This is the turning outer part of a drone's propeller motor. It carries the magnets round a fixed stator and drives the propeller.

Heights are from the motor's mounting face, all on one axis.
- Magnet ring: 110 mm outside, 32 mm high, 0.3 kg, from 18 to 50 mm. It is slid in from below and bonded.
- Fixed parts inside: windings up to 55 mm high, within 100 mm diameter; a hub 40 mm across up to 56 mm. The base flange, 96 mm wide, ends at 8 mm.
- Shaft: 15.04 mm where it is gripped, from 57 to 72 mm; its 20 mm head rests at 72 mm. The upper bearing's inner ring, 15 × 20.4 mm, ends at 56 mm and needs a stop.
- Propeller hub: sits at 72 mm, with four M4 screws on a 31 mm circle.
- Peak 15 N m and 213 N of thrust; up to 2,350 rpm.
- The windings need cooling air.
- 720 a year.

Air gap and balance depend on the magnet seat, shaft bore and propeller face running true to each other. I turn the bell from 6061, which gives all three from one axis, then mill the vents and drill the threads.

The rim is 113 mm outside with a 110.08 mm magnet seat, so its wall is about 1.5 mm. Spin asks little of it: the magnets pull 0.3 × 0.0535 × 246² = 970 N round the ring, which gives 970 / (2π × 1.46 × 32) = 3.3 MPa of hoop stress. A 1 mm step at 50 mm height stops the magnets.

The roof is 4 mm thick and lies 9 mm above the windings. Six vents between radii of 27 and 48 mm let air through and leave 11 mm spokes for the torque.

In the middle the metal thickens to a 16 mm long bore pressed on the shaft. Its lower end, 20 mm across, stops the bearing's inner ring. The raised seat gives the M4 threads 8 mm.

The model, in FreeCAD:

```python
"""Motor bell. The turning cup: magnets inside, vents in the roof, and a propeller seat of four M4 on a 31 circle."""

import math
import FreeCAD as App
import Part
from FreeCAD import Vector


def sin(degrees):
    return math.sin(math.radians(degrees))


def cos(degrees):
    return math.cos(math.radians(degrees))


def ring(radius, count, first=0):
    return [(radius * cos(first + 360 * k / count), radius * sin(first + 360 * k / count)) for k in range(count)]


LEAD_IN = 0.5
HUB_TOP = 56
BEARING_BORE = 15
MAGNET_RING_D = 110
MAGNET_Z = 18
MAGNET_H = 32
BELL_D, BELL_Z, BELL_TOP, BELL_ROOF, BELL_EDGE, BELL_INSIDE_D = 113, 10, 68, 64, 3, 108
BELL_SEAT_D, BELL_SEAT_Z, BELL_BOSS_D = 44, 72, 20
BELL_VENTS, BELL_VENT_R, BELL_SPOKE, BELL_VENT_CORNER = 6, (27, 48), 11, 4.5
HUB_SCREWS = ring(15.5, 4, 45)


def turned(profile):
    """Revolves corners (r, z) about z."""
    points = [Vector(r, 0, z) for r, z in profile]
    face = Part.Face(Part.makePolygon(points + points[:1]))
    return face.revolve(Vector(0, 0, 0), Vector(0, 0, 1), 360)


def disc(d, z0, z1, at=(0, 0)):
    return Part.makeCylinder(d / 2, z1 - z0, Vector(at[0], at[1], z0))


BELL_SEAT = MAGNET_RING_D / 2 + 0.04
BELL_PROFILE = [
    (BELL_SEAT + LEAD_IN, BELL_Z), (BELL_D / 2, BELL_Z), (BELL_D / 2, BELL_TOP - BELL_EDGE), (BELL_D / 2 - BELL_EDGE, BELL_TOP), (BELL_SEAT_D / 2 + 2, BELL_TOP),
    (BELL_SEAT_D / 2, BELL_SEAT_Z), (BEARING_BORE / 2 + LEAD_IN, BELL_SEAT_Z), (BEARING_BORE / 2, BELL_SEAT_Z - LEAD_IN), (BEARING_BORE / 2, HUB_TOP), (BELL_BOSS_D / 2, HUB_TOP),
    (BELL_BOSS_D / 2, BELL_ROOF), (BELL_INSIDE_D / 2, BELL_ROOF), (BELL_INSIDE_D / 2, MAGNET_Z + MAGNET_H), (BELL_SEAT, MAGNET_Z + MAGNET_H), (BELL_SEAT, BELL_Z + LEAD_IN)]

bell = turned(BELL_PROFILE)

vents = disc(2 * BELL_VENT_R[1], BELL_ROOF, BELL_TOP).cut(disc(2 * BELL_VENT_R[0], BELL_ROOF, BELL_TOP))
spoke = Part.makeBox(BELL_VENT_R[1], BELL_SPOKE, BELL_TOP - BELL_ROOF, Vector(BELL_VENT_R[1] / 2, -BELL_SPOKE / 2, BELL_ROOF))
for k in range(BELL_VENTS):
    vents = vents.cut(spoke.rotated(Vector(0, 0, 0), Vector(0, 0, 1), 360 * k / BELL_VENTS))

for vent in vents.Solids:
    corners = [e for e in vent.Edges if e.BoundBox.ZLength > 1]
    bell = bell.cut(vent.makeFillet(BELL_VENT_CORNER, corners))

for at in HUB_SCREWS:
    bell = bell.cut(disc(4, BELL_ROOF, BELL_SEAT_Z, at))

result = bell
Part.show(result)
```
